Design the underwater housing of a small thruster, which keeps water from a 20 x 30 mm motor and its gears, about 30 mm below the surface of a chlorinated pool; 40,000 are needed a year. Measured from the propeller shaft's axis and aft from the joint with the gear cover, the motor's axis lies 23.8 mm outboard and its face 2 mm aft, on an oval plate 2 mm thick with ends of 10.9 mm radius about both axes; a 1.5 mm O-ring lies round that plate, and the cover's two screws stand 11.9 mm outboard, 16.2 mm above and below. The 4 mm shaft needs an aft bush (6.6 mm seat, 5 long, with a 7.7 x 1 flange) and two 4 x 8 x 2 lip seals ahead of the propeller's hub at 46.7 mm, the motor's 3 mm lead leaves aft through a rubber seal with a 5.2 x 3.8 mm seat, and the robot offers a seat 2.25 mm above the shaft's axis with one screw from below, 41.2 mm outboard and 12 mm aft, and a fork from above, 5.5 mm outboard, that grips the joint up to 4.15 mm aft of it and from 11.8 to 14.3 mm above the axis; a jam twists with 24 mN·m.

Two barrels on a common flange follow the two axes: 24.3 mm across for the motor and 18 mm for the shaft, stepping down to an 11.5 mm nose round the seals. ASA stands the chlorine and sun. Everything inside is cored from the front or the rear, and one slide forms the hole in the mounting tab.

The O-ring's groove is a step 2 mm wide and 1.1 mm deep, with the plate's edge as its inner wall. It squeezes the 1.5 mm cord by 27%. With only two screws, both at the middle, the flange would bow at its ends, so a 2 mm web ties the barrels together over 30 mm of their length.

The seals press into a bore with a lead-in at its mouth, and they trap the bush's flange against a step. Draft opens that bore from 7.94 mm at the step to 8.04 mm at the aft seal's rear edge, so the seals need rubber rims at least 0.1 mm over their nominal 8 mm, as is usual. A 4.5 mm thick tab beside the motor takes the screw, and the 4 mm flange enters the fork, so the pod can't swing round that screw.

The part in CadQuery (millimetres):

```python
"""Pod. x runs outboard from the propeller shaft's axis and z runs aft; the joint with the gear cover lies at z = 16."""

import math
import cadquery as cq

THIN = 2
GAP = 0.3
DRAFT, RIB_DRAFT, PIN_DRAFT = 1, 0.7, 0.6
PILOT = 2.4
CLEAR = 3.3
BOSS = 6.2
LEAD_D = 3  # sheathed leads
MODULE = 0.7
PINION_TEETH = 12
WHEEL_TEETH = 22
IDLER_X = MODULE * (PINION_TEETH + WHEEL_TEETH) / 2
MOTOR_X = 2 * IDLER_X
CASE_L = 16
FLANGE_R = 14
CASE_SCREW_Y = 16.2
PLATE_R = 10.9
RING_GROOVE = (2, 1.1)
MOTOR_D = 20
MOTOR_L = 30
MOTOR_FACE, MOTOR_ROOM_END, MOTOR_WALL = CASE_L + THIN, 51, 1.7
LEAD_SEAT = 5.2
LEAD_SEAL_L = 3.8
BARREL_D, BARREL_END, NOSE_D, NOSE_END = 18, 52, 11.5, 61
WEB_END = 50  # a web ties the two barrels together, so that the flange stays flat on the O-ring
BUSH_SEAT = 6.6
BUSH_FLANGE_T = 1
SEAL_D = 8
SEAL_Z = 56
POD_TAB_X, POD_TAB_END, POD_TAB_T, POD_SCREW = 45.5, 43, 4.5, (41.2, 28)


def slope(degrees):
    return math.tan(math.radians(degrees))


def rod(x, y, start, end, d, draft=0.0):
    """A round post, d across at start, narrowing by the draft."""
    high = abs(end - start)
    base, way = cq.Vector(x, y, start), cq.Vector(0, 0, math.copysign(1, end - start))
    if not draft:
        return cq.Solid.makeCylinder(d / 2, high, base, way)
    return cq.Solid.makeCone(d / 2, d / 2 - high * slope(draft), high, base, way)


def drafted_slot(length, width, start, end, angle=0):
    """A slot about the idler's axis, narrowing by the draft."""
    narrowing = 2 * (end - start) * slope(DRAFT)
    return (
        cq.Workplane("XY", origin=(IDLER_X, 0, start))
        .slot2D(length, width, angle)
        .workplane(offset=end - start)
        .slot2D(length - narrowing, width - narrowing, angle)
        .loft(ruled=True)
    )


def pod_recess(r, depth):
    """An oval about the shaft and the motor."""
    return cq.Workplane("XY", origin=(IDLER_X, 0, CASE_L)).slot2D(MOTOR_X + 2 * r, 2 * r).extrude(depth)


wall_end, motor_end, bore, floor, step = MOTOR_FACE + THIN, MOTOR_FACE + MOTOR_L, MOTOR_D + 0.9, BARREL_END - THIN, SEAL_Z - BUSH_FLANGE_T
case_screws = [(IDLER_X, -CASE_SCREW_Y), (IDLER_X, CASE_SCREW_Y)]

# The flange, with an ear and a boss for each screw
part = drafted_slot(MOTOR_X + 2 * FLANGE_R, 2 * FLANGE_R, CASE_L, wall_end).union(
    drafted_slot(2 * CASE_SCREW_Y + 8, 8, CASE_L, wall_end, 90)
)
for x, y in case_screws:
    part = part.union(rod(x, y, CASE_L + 9, CASE_L + 1, BOSS, -RIB_DRAFT))

# The motor's barrel and the shaft's barrel
part = (
    part.union(rod(MOTOR_X, 0, MOTOR_FACE, MOTOR_ROOM_END + THIN, bore + 2 * MOTOR_WALL, RIB_DRAFT))
    .union(rod(MOTOR_X, 0, MOTOR_ROOM_END, MOTOR_ROOM_END + LEAD_SEAL_L + 1.4, LEAD_SEAT + 3.3, DRAFT))
    .union(rod(0, 0, MOTOR_FACE, BARREL_END, BARREL_D, RIB_DRAFT))
    .union(rod(0, 0, BARREL_END, NOSE_END, NOSE_D, DRAFT))
)

# The web and the tab
web = cq.Workplane("XY", origin=(IDLER_X, 0, wall_end)).rect(MOTOR_X, THIN).extrude(WEB_END - wall_end, taper=RIB_DRAFT)
tab_start = MOTOR_X + MOTOR_D / 2
tab = (
    cq.Workplane("XY", origin=((tab_start + POD_TAB_X) / 2, 0, CASE_L))
    .rect(POD_TAB_X - tab_start + 0.3, POD_TAB_T + 0.3)
    .extrude(POD_TAB_END - CASE_L, taper=RIB_DRAFT)
)
part = part.union(web).union(tab)

# The plate's recess and the O-ring's groove
part = part.cut(pod_recess(PLATE_R + 0.1, THIN)).cut(pod_recess(PLATE_R + RING_GROOVE[0], RING_GROOVE[1]))

# The motor's room and the leads' way out
part = (
    part.cut(rod(MOTOR_X, 0, MOTOR_FACE, motor_end + 0.5, bore, RIB_DRAFT))
    .cut(rod(MOTOR_X, 0, motor_end, MOTOR_ROOM_END, MOTOR_D - 1, DRAFT))
    .cut(rod(MOTOR_X, 0, MOTOR_ROOM_END, MOTOR_ROOM_END + 6, LEAD_D + GAP, -RIB_DRAFT))
    .cut(rod(MOTOR_X, 0, MOTOR_ROOM_END, MOTOR_ROOM_END + LEAD_SEAL_L, LEAD_SEAT + 0.05, RIB_DRAFT))
)

# The shaft's bore, with seats for the bush and the seal
part = (
    part.cut(rod(0, 0, MOTOR_FACE, floor, BARREL_D - 2 * THIN, RIB_DRAFT))
    .cut(rod(0, 0, floor, step, BUSH_SEAT))
    .cut(rod(0, 0, step - 1.5, step, BUSH_SEAT, -3))
    .cut(rod(0, 0, step, NOSE_END, SEAL_D - 0.06, -PIN_DRAFT))
    .cut(rod(0, 0, NOSE_END, NOSE_END - 1, SEAL_D + 0.7, 20))
)

# The tab's screw hole, and the case screws' pilot holes with a lead-in
part = part.cut(cq.Workplane("XZ").center(*POD_SCREW).circle(CLEAR / 2).extrude(5, both=True))
for x, y in case_screws:
    part = part.cut(rod(x, y, CASE_L, CASE_L + 9, PILOT, PIN_DRAFT)).cut(rod(x, y, CASE_L, CASE_L + 0.6, PILOT + 0.8, 40))

result = part
```
